Design the iron core that carries the winding of a 0.18 kW, 60 Hz motor and leads its magnetic flux, 1.2 mWb in each of four poles. It sits in a frame bore of 85 mm, 61 mm long, against a shoulder with an 83 mm opening, and surrounds a rotor 47.5 mm across and 60 mm long with an air gap of 0.25 mm. Each of the three phases has 900 turns of 0.335 mm enamelled wire, laid in from the bore and insulated from the iron by 0.25 mm film, and 5,000 motors are built a year.

Alternating flux would drive eddy currents through solid iron, so the core is a stack of 120 stamped sheets of 0.5 mm M400-50A, interlocked in the die. One section runs the full 60 mm, and one die cuts every sheet.

Two slots for each pole and phase make 24. Each then holds 900 x 2 x 3 / 24 = 225 wires, whose 20 mm² of copper fills 38% of a 53 mm² slot and leaves room for enamel, film and loose packing.

The teeth are 3 mm wide with parallel sides, so flux density stays even along them: at the peak, π/2 x 1.2 mWb / (6 x 3 x 60 mm²) = 1.75 T. The 6.15 mm of iron behind the slots carries half a pole's flux at 0.6 mWb / 369 mm² = 1.6 T.

Slot mouths are 2 mm wide, enough for the wires to drop through, and the tooth tips beside them keep the insulation in. The outside is ground to 85.05 mm for a press fit in the frame.

The model, in build123d:

```python
"""Stator core."""

from math import copysign, cos, radians, sin, tan
from build123d import *

DIE_DRAFT = 2
CORE_LONG = 60
STATOR_D = 85
STATOR_BORE = 48
STATOR_GRIP = 0.05
SLOTS, TOOTH, SLOT_MOUTH, SLOT_FROM, SLOT_CENTRE = 24, 3, 2, 25, 33.5


def polar(r, angle):
    return r * cos(radians(angle)), r * sin(radians(angle))


def lean(length, draft=DIE_DRAFT):
    return length * tan(radians(draft))


SLOT_SLOPE = 180 / SLOTS


def slot_radius(centre, inset):
    return centre * sin(radians(SLOT_SLOPE)) - TOOTH / 2 - inset


def slot(inset, start, centre=SLOT_CENTRE):
    """The slot on +x between parallel teeth, less an inset, from x = start to a round end about the centre."""
    r = slot_radius(centre, inset)
    x, y = polar(r, 90 + SLOT_SLOPE)
    x += centre
    half = y - lean(x - start, SLOT_SLOPE)
    with BuildSketch() as sketch:
        with BuildLine():
            Polyline((x, y), (start, half), (start, -half), (x, -y))
            ThreePointArc((x, -y), (centre + copysign(r, centre - start), 0), (x, y))
        make_face()
    return sketch.sketch


room = slot(0, SLOT_FROM)
with BuildPart() as core:
    with BuildSketch():
        Circle((STATOR_D + STATOR_GRIP) / 2)
        Circle(STATOR_BORE / 2, mode=Mode.SUBTRACT)
        with PolarLocations(0, SLOTS):
            add(room, mode=Mode.SUBTRACT)
        with PolarLocations(STATOR_BORE / 2, SLOTS):
            Rectangle(4, SLOT_MOUTH, mode=Mode.SUBTRACT)
    extrude(amount=CORE_LONG / 2, both=True)

result = core.part
```
